One gear, used in two successive steps on each side of a small robot: 20,000 a year. It turns on a fixed 2 mm steel pin, greased, at up to 2,400 rpm.

Measure heights from its lower end. Stops on the pin lie at −0.15 and 5.65 mm; the lower one is a plastic boss 4.5 mm wide. In both positions it is driven by a 10-tooth pinion and drives a 38-tooth wheel, each at 12 mm centres: module 0.5, 25° pressure angle, shifts +0.3 and −0.3.
- Driven wheel: 0.35 to 3.75 mm in one position, 2.45 to 3.75 in the other.
- Driving pinion's teeth: 2.25 to 5.95 mm, or 2.65 to 6.25.

At the motor's current limit the slower position passes 0.037 N m.

To serve both positions, the gear needs a 38-tooth wheel in the height that is clear of both driven wheels and covered by both driving pinions. That is above 3.75 and below 5.95 mm. I put it from 4.2 to 5.5 mm, with a 10-tooth pinion below it. One mould then makes both steps of 3.8:1.

The slower position decides the strength. 0.037 N m at 2.5 mm radius is 15 N, carried over 3.25 mm of shared face. With a form factor near 0.33 that is about 28 MPa, which moulded acetal bears. The wheel can be as thin as 1.3 mm, since its own teeth see only about 4 N.

The pinion's first 0.5 mm is a plain ring of 3.8 mm. It rubs on the boss, so the tooth ends don't. The bore is 2.05 mm, and lies in the same mould half as both rings of teeth.

CAD program (CadQuery, mm):

```python
"""Reduction gear."""

import math
import cadquery as cq

FINE = 0.5
SHIFT = 0.3
PRESSURE_ANGLE = 25
THINNING = 0.06
PINION_ADDENDUM, WHEEL_ADDENDUM, FLANK_DEPTH = 0.95, 1.05, 0.9  # modules; below its flanks each gap ends in one full round
FINE_TEETH = 10
WHEEL_TEETH = 38
GEAR_BORE = 2.05
WHEEL_FACE = 1.3
PINION_FACE = 4.2
PINION_NOSE, PINION_NOSE_D = 0.5, 3.8  # a plain thrust ring ends each reduction gear's pinion


def gear_outline(module, teeth, z, shift=0, addendum=1):
    """Involute teeth, the first on +X, thinned for backlash, with fully rounded roots."""
    pitch, angle = module * teeth / 2, math.radians(PRESSURE_ANGLE)
    base, tip, foot = pitch * math.cos(angle), pitch + module * (addendum + shift), pitch - module * (FLANK_DEPTH - shift)
    half = module * (math.pi / 2 + 2 * shift * math.tan(angle) - THINNING) / (2 * pitch) + math.tan(angle) - angle
    start = max(base, foot)

    def point(r, tooth, side):
        roll = math.acos(min(base / r, 1))
        turn = 2 * math.pi * tooth / teeth + side * (half - math.tan(roll) + roll)
        return r * math.cos(turn), r * math.sin(turn)

    outline = cq.Workplane("XY", origin=(0, 0, z)).moveTo(*point(start, 0, -1))
    for k in range(teeth):
        rise, fall = ([point(r, k, side) for r in (start, (2 * start + tip) / 3, tip)] for side in (-1, 1))
        outline = outline.threePointArc(rise[1], rise[2]).lineTo(*fall[2]).threePointArc(fall[1], fall[0])
        if foot < base:
            outline = outline.lineTo(*point(foot, k, 1))
        outline = outline.tangentArcPoint(point(foot, k + 1, -1), relative=False)
        if foot < base:
            outline = outline.lineTo(*point(start, k + 1, -1))
    return outline.close()


pinion = gear_outline(FINE, FINE_TEETH, PINION_NOSE, SHIFT, PINION_ADDENDUM).extrude(PINION_FACE - PINION_NOSE)
nose = cq.Workplane("XY").circle(PINION_NOSE_D / 2).extrude(PINION_NOSE)
wheel = gear_outline(FINE, WHEEL_TEETH, PINION_FACE, -SHIFT, WHEEL_ADDENDUM).extrude(WHEEL_FACE)
bore = cq.Workplane("XY").circle(GEAR_BORE / 2).extrude(PINION_FACE + WHEEL_FACE)

result = pinion.union(nose).union(wheel).cut(bore)
```
